A crosshead on the piston rod drives both jaws of a toggle gripper through links, and keeps them in step. The datum is the rod's axis and the crosshead's underside.
- Rod: shoulder against the underside, M5 stud 7 long.
- Link pins: 3.96 mm across, 11 to each side and 3.5 up, parallel.
- The two links on each pin stand 10.8 apart inside.
- The jaws' tail ends, 4.25 in radius, swing round each pin at 11 centre to centre, from 13° to 78° above level.
- Up to 830 N along each pair of links. If one jaw bites first, all 251 N of thrust is on one side.
- Greased, 10 million cycles; 6,000 a year.

Both jaws shut together only if the two pin holes match, so they are reamed in one set-up. The block is milled from C45 flat bar, 32 x 10.5 x 7 mm, then hardened, honed and plated.

At 10.5 mm wide it has 0.15 mm of play to each link. The pins press on their bores with 830 / (4 x 10.5) = 20 MPa, which suits a hardened, greased bore. With all thrust on one side, the middle section beside the M5 hole sees 251 x 11 on 5.5 x 7 mm, or 61 MPa.

The upper end edges are bevelled 1 mm. A square corner would lie 6.1 mm from the pin and leave the passing jaw tail 11 - 6.1 - 4.25 = 0.65 mm; the bevel gives about 1.2 mm. The thread runs through the full 7 mm, for the whole stud.

The part in FreeCAD (millimetres):

```python
"""Crosshead. The origin is the middle of the block, on the rod's axis and 3.5 above the underside; Z points up, away from the rod."""

import FreeCAD as App
import Part
from FreeCAD import Vector

M5 = 5
EDGE = 0.3  # lead-in of the thread and the pin holes
PIN_D = 4
CROSS_L, CROSS_W, CROSS_H, CROSS_PIN_X, CROSS_BEVEL = 32, 10.5, 7, 11, 1


def drill(shape, diameter, depth, point, direction):
    """Cut a hole with a 45 degree lead-in, from point along direction."""
    r = diameter / 2
    shape = shape.cut(Part.makeCylinder(r, depth, point, direction))
    return shape.cut(Part.makeCone(r + EDGE, r, EDGE, point, direction))


block = Part.makeBox(CROSS_L, CROSS_W, CROSS_H, Vector(-CROSS_L / 2, -CROSS_W / 2, -CROSS_H / 2))
top_ends = [
    e for e in block.Edges
    if abs(e.CenterOfMass.z - CROSS_H / 2) < 1e-6 and abs(abs(e.CenterOfMass.x) - CROSS_L / 2) < 1e-6
]
block = block.makeChamfer(CROSS_BEVEL, top_ends)
block = drill(block, M5, CROSS_H, Vector(0, 0, -CROSS_H / 2), Vector(0, 0, 1))
for k in (-1, 1):
    for s in (-1, 1):
        block = drill(block, PIN_D, CROSS_W / 2, Vector(k * CROSS_PIN_X, s * CROSS_W / 2, 0), Vector(0, -s, 0))

result = block
Part.show(result)
```
